The connection box of a painting robot has a lid that fitters open to change batteries. Inside is clean air at up to 0.04 MPa; outside are paint solvents. Design the seal between lid and box.

Take the middle of the lid as datum, with x along its short side.
- Lid: flat aluminium, 10 mm thick, 107 by 220 mm, corners of 8 mm.
- Box: a milled face with an opening of 71 by 184 mm, corners of 10 mm, its middle in line with the lid's.
- Screws: eight M5, at x = ±44.5 and y = ±34 and ±100 mm.

The seal must stay in place while the lid is put on by one person, and survive being opened now and then. Volume is 200 a year.

Paint solvents decide the material: fluororubber resists xylene and toluene, where nitrile would swell. Ketones and acetates attack both, but wiping brings them only to the gasket's edge. At 60 Shore A it is soft enough to follow two machined or rolled faces.

I use 1.5 mm sheet, and the screws squeeze it to 1.2 mm, or 20%. That takes up small errors in the faces. Rubber keeps its volume, so the frame spreads by about 2 mm into the opening and as much outward, where nothing is in its way.

The frame fills the whole 18 mm land between opening and lid edge. It therefore has eight 5.5 mm holes, and the screws hold it in place while the lid goes on. Between each hole and the opening at least 5 mm of rubber remains, so the seal runs unbroken inside the screws.

Air pressure lifts the lid with 0.04 MPa × 71 × 184 mm = 520 N, only 65 N a screw. Cutting from sheet by water jet needs no mould, which suits 200 a year. It must not be cut by laser, which drives toxic hydrogen fluoride out of fluororubber.

The part in CadQuery (millimetres):

```python
"""Lid gasket, lying on z = 0. The middle of the lid, the brief's datum, is here at x = -277.5, y = 0."""

import cadquery as cq

GASKET_SHEET = 1.5
M5_CLEAR = 5.5


def grid(first, second):
    return [(a, b) for a in first for b in second]


def oblong(a0, a1, b0, b1, r):
    return (
        cq.Workplane("XY", origin=((a0 + a1) / 2, (b0 + b1) / 2, 0))
        .rect(a1 - a0, b1 - b0)
        .extrude(GASKET_SHEET)
        .edges("|Z")
        .fillet(r)
    )


LID = (-331, -224, -110, 110)
LID_OPEN = (-313, -242, -92, 92)
LID_POINTS = grid((-322, -233), (-100, -34, 34, 100))

screw_holes = cq.Workplane("XY").pushPoints(LID_POINTS).circle(M5_CLEAR / 2).extrude(GASKET_SHEET)

result = oblong(*LID, 8).cut(oblong(*LID_OPEN, 10)).cut(screw_holes)
```
